A park figure stands on two feet, each bolted to a buried steel base. This part joins one foot to that base.

Datum: the foot's centre, x across, y lengthwise.
- Below: two 80 mm square tubes running along x, centred at y = ±155, tops level.
- Above: a flat foot plate, 300 (x) × 250 (y), with M16 bolts at x = ±120, y = ±90. The nuts go on from below.
- Cables pass up through the centre in a grommet for a 40 mm hole.
- Worst load: one foot takes 3.5 kN down and 1.1 kN m tilting it sideways.
- Wet soil all round, for years.
- 60 a year.

The tubes leave a 230 mm gap, and the bolts fall inside it, so a flat plate bridging the gap is enough. It is laser-cut from 8 mm S235 with all five holes in the same cut, then welded down and galvanised with the base.

In y it is 300 mm long. That laps 35 mm onto each tube and leaves 45 mm of tube top beside it for the weld. In x it is 310 mm, 5 mm more than the foot plate at each side.

Tilting pulls on two bolts: 1.1 kN m / 0.24 m / 2 = 2.3 kN each, 25 mm from the tube's edge. On a strip 60 mm wide that is 57 N m / 640 mm³ = 90 MPa, well inside S235. This pull is upward, so the plate must also be welded from below, along the inner edge of each tube. Held only at its outer edges, 60 mm from the bolts, the strip would see 138 N m / 640 mm³ = 216 MPa, close to yield at 235.

The bolt holes are 18 mm for M16. A nut's corner stays 11 mm clear of the tube.

CAD program (CadQuery, mm):

```python
"""Foot seat."""

import cadquery as cq

SEAT_T = 8
FOOT_BOLTS = (240, 180)
CABLE_HOLE = 40

result = (
    cq.Workplane("XY")
    .box(310, 300, SEAT_T, centered=(True, True, False))
    .edges("|Z")
    .fillet(2)
    .faces(">Z")
    .workplane(origin=(0, 0, SEAT_T))
    .hole(CABLE_HOLE)
    .faces(">Z")
    .workplane(origin=(0, 0, SEAT_T))
    .rarray(*FOOT_BOLTS, 2, 2)
    .hole(18)
)
```
